The neck of a robot's wrist, 150 a year. Datum: the wrist centre, x forward along the forearm, y left along the bending axis.

- Rear, x -328: roll gearbox output with a 150 mm spigot, 5 high, and ten M10 threads on a 130 circle, and two holes for 10 mm dowels between them.
- Right, y -74: bending gearbox, 200 mm spigot 16 deep, 238 flange, sixteen M8 screws on 218.
- Left: a bearing for the hand, 60 bore, y 93 to 106; a seal ring of the same bore, y 83 to 93. A retaining ring on the end, with four M4 screws on a 51 circle, keeps the bearings in.
- Inside along x: a shaft in two bearings of 68 outside diameter, ending at x -327 and -56, with a spring and its seat ring ahead of them, up to x -50.5. Along y: a shaft in two of 42, from y 34 to 106. The bevel gears where they meet are up to 63 mm across, and need a room of 70 mm round the y axis.
- Small parts: a 6 mm mastering pin in the rear flange's rim, on the left at x -322; an M10 x 1 oil plug in the front, at y 14.

Peak torque is 3.2 kN m about either axis. The load of 2,060 N hangs up to 465 mm ahead. The hand folds back 125° each way, so keep slim. The inside runs in oil.

The part is a tube crossing a drum, with gears inside and a seat on every side. Ductile iron, sand cast over printed cores, gives that shape in one oil-tight piece.

To let the hand fold back, the tube is only 100 mm in diameter. Between the bearing seats it is relieved to 74. Peak torque there gives 3.2 x 10⁶ / 137,500 = 23 MPa in twist, or twice that in bending, which ductile iron carries easily.

At the rear it spreads to a flange of 164 mm, 18 thick, for the ten M10 screws. Two 10 mm dowels back up their friction. On the right it opens into a bell of 238 mm that takes the gearbox. On the left it ends in a 60 mm trunnion for the hand's bearing and seal ring.

The long bore is open from the rear, so the shaft goes in with both bearings on it. The flange is turned on both faces, the long bore's bearing seats are reamed, and the trunnion is ground.

The model, in FreeCAD:

```python
"""Wrist neck."""

import math
import FreeCAD as App
import Part
from FreeCAD import Vector

FOREARM_LENGTH = 1220
ZERO_PIN_D, ZERO_PIN_L = 6, 24
PITCH = {3: 0.5, 4: 0.7, 5: 0.8, 6: 1, 8: 1.25, 10: 1.5, 12: 1.75, 16: 2, 20: 2.5, 24: 3}
CLEAR = {3: 3.4, 4: 4.5, 5: 5.5, 6: 6.6, 8: 9, 10: 11, 12: 13.5, 16: 17.5, 20: 22, 24: 25}
LEAD_IN = 0.5
PRESS = 0.02
SLIDE = 0.01
REDUCER = {  # cycloidal units; the case flange bears on z = 0 and the output faces +z
    "A4": dict(carrier=150, length=82, out_pcd=130, out_count=10),
    "A5": dict(flange=238, pilot=200, depth=16, pcd=218, count=16, screw=8)}
RECESS = 5  # each link is centred this deep on its reducer's output
A4_FACE = 810
BIG_BEVEL_BACK = 56
BEARING = {"6001": (12, 28, 8), "6004": (20, 42, 12), "6008": (40, 68, 15), "6902": (15, 28, 7), "6912": (60, 85, 13)}
GEAR_WAY = 39  # lets a small mitre gear through, and stops a bearing
SLIDING_SEAT = {size: BEARING[size][1] + 0.02 for size in ("6001", "6004", "6008")}  # for outer rings that go in on their shaft
NECK_RELIEF = 74
NECK_SEAT_L = 20
SPRING_SEAT_T = 2
SPRING_H = 3.5
RETAINER_PCD = 51
CHEEK_SEAL = (68, 80, 8)
NECK_R, NECK_ROOT_R, NECK_FLANGE_D, NECK_FLANGE, CROSS_R, CROSS_END, A5_FACE = 50, 55, 164, 18, 60, 78, -74
A5_RIM = 24
CROSS_ROOT = -28
BEVEL_ROOM, SHAFT_SEAT, SHAFT_END = 70, 34, 106
COLLAR_R, COLLAR_L, COLLAR_FILLET = 53.5, 15, 2  # the flange's front and the neck's root are turned, for the screws' washers
NECK_PIN_D = 10
NECK_PIN_ANGLE = 72
X = Vector(1, 0, 0)
Y = Vector(0, 1, 0)


def facing(origin, way):
    """A place whose z points along way."""
    across = X if abs(way.x) < 0.7 else Y
    return App.Placement(Vector(*origin), App.Rotation(across, way.cross(across), way))


def shifted(at, x, y, z):
    """A place moved along its own axes."""
    return at * App.Placement(Vector(x, y, z), App.Rotation())


def polar(r, angle):
    return r * math.cos(math.radians(angle)), r * math.sin(math.radians(angle))


def ring(at, pcd, count, start=None):
    """Places on a bolt circle; they straddle the x axis unless a start is given."""
    return [shifted(at, *polar(pcd / 2, (180 / count if start is None else start) + 360 * k / count), 0) for k in range(count)]


def outline(corners):
    """A face in the xz plane through corners (r, z) or (r, z, radius); the first corner is sharp."""
    points = [Vector(c[0], 0, c[1]) for c in corners]
    edges, here = [], points[0]
    for k in range(1, len(corners)):
        corner = points[k]
        if len(corners[k]) == 2:
            edges.append(Part.LineSegment(here, corner).toShape())
            here = corner
            continue
        radius = corners[k][2]
        back = (points[k - 1] - corner).normalize()
        onward = (points[(k + 1) % len(points)] - corner).normalize()
        angle = back.getAngle(onward) / 2
        start = corner + back * (radius / math.tan(angle))
        end = corner + onward * (radius / math.tan(angle))
        middle = corner + (back + onward).normalize() * (radius / math.sin(angle) - radius)
        edges.append(Part.LineSegment(here, start).toShape())
        edges.append(Part.Arc(start, middle, end).toShape())
        here = end
    edges.append(Part.LineSegment(here, points[0]).toShape())
    return Part.Face(Part.Wire(edges))


def turned(profile, at):
    """A round piece from its half section (r, z)."""
    solid = Part.makeSolid(outline(profile).revolve(Vector(0, 0, 0), Vector(0, 0, 1), 360))
    solid.Placement = at
    return solid


def rod(d, z0, z1, at):
    solid = Part.makeCylinder(d / 2, z1 - z0, Vector(0, 0, z0))
    solid.Placement = at
    return solid


def tapped(places, size, depth):
    r = size / 2
    core, floor = r - PITCH[size] / 2, -depth - 2 * PITCH[size]
    profile = [(0, 0), (r, 0), (r, -depth), (core, -depth), (core, floor), (0, floor - core * math.tan(math.radians(20)))]
    return [turned(profile, at) for at in places]


def drilled(places, d, wall):
    return [rod(d, -wall, 0, at) for at in places]


def reamed_blind(at, d, depth):
    r = d / 2
    return turned([(0, 0), (r, 0), (r, -depth), (r - 0.15, -depth), (0, -depth - (r - 0.15) * math.tan(math.radians(31)))], at)


def bored(at, d, depth, cone=0):
    r = d / 2
    return turned([(0, 0), (r + (flare(cone) or LEAD_IN), 0), (r, -(cone or LEAD_IN)), (r, -depth), (0, -depth)], at)


def flare(cone, angle=30):
    return cone * math.tan(math.radians(angle))


A4, A5 = REDUCER["A4"], REDUCER["A5"]
A5_PILOT_CONE = 2  # the lead-in of the reducer's seat: its mouth is wider than the O-ring
A5_SEAT = facing((0, A5_FACE, 0), -Y)
LEFT = facing((0, 0, 0), Y)
AHEAD = facing((0, 0, 0), X)

NECK_BACK = A4_FACE + A4["length"] - RECESS - FOREARM_LENGTH
NECK_FACE, CROSS_FACE = facing((NECK_BACK, 0, 0), -X), facing((0, SHAFT_END, 0), Y)
NECK_SEAT = shifted(NECK_FACE, 0, 0, -RECESS)
NECK_BORE = [reamed_blind(NECK_SEAT, SLIDING_SEAT["6008"], SPRING_H + SPRING_SEAT_T - BIG_BEVEL_BACK - NECK_BACK - RECESS),
             *drilled([NECK_SEAT], BEARING["6008"][1] - 4, -NECK_BACK - RECESS - 10)]
A4_ZERO, NECK_PLUG = facing((NECK_BACK + 11, NECK_FLANGE_D / 2, 0), Y), facing((CROSS_R, 14, 0), X)
NECK_SEATS = [bored(NECK_FACE, A4["carrier"], RECESS),
              bored(A5_SEAT, A5["pilot"], A5["depth"] + 2, A5_PILOT_CONE),
              bored(CROSS_FACE, SLIDING_SEAT["6004"], SHAFT_END - SHAFT_SEAT),
              bored(shifted(LEFT, 0, 0, SHAFT_SEAT), GEAR_WAY, 3)]
NECK_HOLES = (drilled(ring(NECK_SEAT, A4["out_pcd"], A4["out_count"]), CLEAR[10], NECK_FLANGE)
              + tapped(ring(A5_SEAT, A5["pcd"], A5["count"]), A5["screw"], 16)
              + tapped(ring(CROSS_FACE, RETAINER_PCD, 4), 4, 9))
NECK_PINS = ring(shifted(AHEAD, 0, 0, NECK_BACK + RECESS + NECK_FLANGE), A4["out_pcd"], 2, NECK_PIN_ANGLE)
NECK_SIDE_HOLES = (drilled(NECK_PINS, NECK_PIN_D + SLIDE, NECK_FLANGE)
                   + [reamed_blind(A4_ZERO, ZERO_PIN_D - PRESS, ZERO_PIN_L / 2)]
                   + drilled([NECK_PLUG], 10, CROSS_R - BEVEL_ROOM / 2 + 1))
TRUNNION_D = BEARING["6912"][0] + PRESS / 2
SLEEVE_Y = CROSS_END + 5


def neck_outside():
    flange, trunnion, track = NECK_BACK + RECESS + NECK_FLANGE, TRUNNION_D / 2, CHEEK_SEAL[0] / 2
    neck = turned([(0, NECK_BACK), (NECK_FLANGE_D / 2, NECK_BACK), (NECK_FLANGE_D / 2, flange),
                   (COLLAR_R, flange, COLLAR_FILLET), (COLLAR_R, flange + COLLAR_L, COLLAR_FILLET),
                   (NECK_ROOT_R, flange + COLLAR_L + NECK_ROOT_R - COLLAR_R),
                   (NECK_ROOT_R, -250), (NECK_R, -170), (NECK_R, 0), (0, 0)], AHEAD)
    cross = turned([(0, A5_FACE), (A5["flange"] / 2, A5_FACE), (A5["flange"] / 2, A5_FACE + A5_RIM, 6),
                    (CROSS_R, CROSS_ROOT, 20), (CROSS_R, CROSS_END, 10), (track, CROSS_END, 2), (track, SLEEVE_Y),
                    (trunnion, SLEEVE_Y), (trunnion, SHAFT_END - LEAD_IN), (trunnion - LEAD_IN, SHAFT_END), (0, SHAFT_END)], LEFT)
    body = neck.fuse(cross)
    # the neck meets the cross in the only edges that are neither lines nor circles
    meeting = [e for e in body.Edges if isinstance(e.Curve, Part.BSplineCurve)]
    return body.makeFillet(4, meeting)


def bevel_room():
    return rod(BEVEL_ROOM, A5_FACE - 10, SHAFT_SEAT - 1.5, LEFT)


def neck_relief():
    return rod(NECK_RELIEF, NECK_BACK + RECESS + NECK_SEAT_L, -BIG_BEVEL_BACK - NECK_SEAT_L, AHEAD)


part = neck_outside()
for tool in [bevel_room(), *NECK_BORE, neck_relief(), *NECK_SEATS]:
    part = part.cut(tool)
part = part.cut(NECK_HOLES + NECK_SIDE_HOLES)

result = part
Part.show(result)
```
